- Job: the visible frame between a sampler's base and its lift-out spill tray. It must let fingers reach the tray's edge from both sides.
- Datum: x = 0 at the housing's front edge, positive to the rear; y = 0 in the middle; z = 0 on the bench.
- Base: at z = 43 its outside lies at x = -382.5 and y = ±288, with front corners of about R40. Its wall is 3 mm thick, and will be cut to follow your underside and glued to it. Its floor's top is at z = 13.
- Tray: edge from x = -363 to 18.5 and y = ±271.5, corners R21; flange top at z = 46. The front panel's drip edge overhangs its rear end, so it comes out front first, up and then forward over your rim.
- Housing: lower edge at z = 57 from x = 0 rearward; front panel's face at x = 23.
- Load: a hand leaning on it. Acid splashes.
- 1,000 a year.

The rim must look finished, shed acid and surround the tray on three sides. At 1,000 a year a PC-ABS moulding suits that, opened straight up and down.

The top is a 3 mm skin, level with the tray flange at 46 mm. The opening leaves 1 mm round the tray. Near the housing the top rises to 56 mm, just under the housing's edge.

A frame open at the rear would be limp as a flat strip. A skirt therefore runs down round the opening to 1 mm above the base's floor. It thins from about 2.2 to 1.8 mm, and its root has R1.5.

On each side the top dips 24 mm over a length of 115 mm, and the skirt dips with it, which bares the tray's edge for the fingers. The two rear ends lean 3.5 degrees, because the mould's halves shut on each other there and would scuff on an upright face.

The model, in CadQuery:

```python
"""Base rim."""

import math
import cadquery as cq

WIDTH = 580
DEPTH = 155
FRONT = -387  # front of the base, at the height of the seam
RIM_FRONT, RIM_REAR = FRONT + 4.3, 22.8  # the land on the rim's front edge; its ends, just short of the front panel
UNDER, RIM, SEAM = 10, 46, 56  # underside, top of the base's rim, seam of base and shell
WALL = 3
DRAFT = 0.6  # degrees
SLOPE = math.tan(math.radians(DRAFT))
SHUT_OFF = 3.5  # degrees, of the edges along which a mould's halves shut on each other
SHUT_SLOPE = math.tan(math.radians(SHUT_OFF))
ROOT_R = WALL / 2  # where two moulded walls meet
BASE_R = 42
TUCK_FRONT, TUCK_SIDE, TUCK_REAR = 16, 7, 2  # how far the base's sides lean in
NOTCH = (-207, -179, -113, -92)  # finger notch: top, floor, floor, top
NOTCH_Z = 22
WELL = (-364, 19.5, -272.5, 272.5, 22)  # the rim's opening for the tray


def grown(rect, by):
    """A rounded rectangle (u0, u1, v0, v1, r), offset outward."""
    u0, u1, v0, v1, r = rect
    return (u0 - by, u1 + by, v0 - by, v1 + by, r + by)


def shape(rect, z):
    """The sketch of a rounded rectangle, at height z."""
    u0, u1, v0, v1, r = rect
    return (
        cq.Sketch()
        .rect(u1 - u0, v1 - v0)
        .vertices()
        .fillet(r)
        .moved(cq.Location(((u0 + u1) / 2, (v0 + v1) / 2, z)))
    )


def drafted(rect, start, end, slope=SLOPE):
    """A rounded rectangle that narrows on its way from start to end."""
    far = grown(rect, -abs(end - start) * slope)
    return cq.Workplane("XY").placeSketch(shape(rect, start), shape(far, end)).loft(ruled=True)


def tub():
    """The base's outer body, up to just over the seam."""
    plans = []
    for z in (UNDER, SEAM + 4):
        lean = (SEAM - z) / (SEAM - UNDER)
        half = WIDTH / 2 - TUCK_SIDE * lean
        x0, x1 = FRONT + TUCK_FRONT * lean, DEPTH - TUCK_REAR * lean
        plans.append(
            cq.Sketch()
            .rect(x1 - x0, 2 * half)
            .vertices("<X")
            .fillet(BASE_R - TUCK_SIDE * lean)
            .moved(cq.Location(((x0 + x1) / 2, 0, z)))
        )
    return cq.Workplane("XY").placeSketch(*plans).loft(ruled=True)


def below_rim(down=0.0):
    """All that lies under the rim's top face, which dips at the finger notches and rises to the seam."""
    a, b, c, d = NOTCH
    line = [(FRONT - 60, RIM), (a, RIM), (b, NOTCH_Z), (c, NOTCH_Z), (d, RIM), (-11, RIM), (-3, SEAM), (DEPTH + 60, SEAM)]
    points = [(FRONT - 60, -60), *line, (DEPTH + 60, -60)]
    side = cq.Wire.makePolygon([cq.Vector(x, 0, z) for x, z in points], close=True)
    side = side.fillet2D(7, [v for v in side.Vertices() if FRONT < v.X < 0])
    if down:
        side = side.offset2D(-down, "intersection")[0]
    return cq.Workplane("XZ").add(side).toPending().extrude(WIDTH / 2 + 60, both=True)


def rim_wall():
    """The room inside the rim's inner wall, open to the rear."""
    x0, _, y0, y1, r = WELL
    return drafted(grown((x0, DEPTH, y0, y1, r), (SEAM + 4 - RIM) * SLOPE), SEAM + 4, UNDER)


def behind_rim():
    """All that lies behind the rim's two ends, which rake forward toward the skirt's foot."""
    low, high = [(RIM_REAR + (z - SEAM) * SHUT_SLOPE, z) for z in (0, 2 * SEAM)]
    return (
        cq.Workplane("XZ")
        .polyline([low, (DEPTH + 90, low[1]), (DEPTH + 90, high[1]), high])
        .close()
        .extrude(WIDTH, both=True)
    )


def make_base_rim():
    x0, _, y0, y1, r = WELL
    rim = tub().intersect(below_rim()).cut(below_rim(WALL))
    wall = drafted(
        grown((x0, DEPTH / 2, y0, y1, r), 2.6), SEAM + 4, UNDER + WALL + 1, 0.025
    ).intersect(below_rim(WALL / 2))
    # the root of the wall, all round under the rim
    root = cq.selectors.BoxSelector(
        (x0 - 6, y0 - 7.5, UNDER + WALL + 2), (DEPTH / 2 + 12, y1 + 7.5, SEAM + 4), boundingbox=True
    )
    rim = rim.union(wall).edges(root).fillet(ROOT_R)
    front = cq.Workplane("XY").box(
        RIM_FRONT - (FRONT - 5), 2 * WIDTH, SEAM + 9, centered=(False, True, False)
    ).translate((FRONT - 5, 0, 0))
    return rim.cut(rim_wall()).cut(behind_rim()).cut(front)


result = make_base_rim()
```
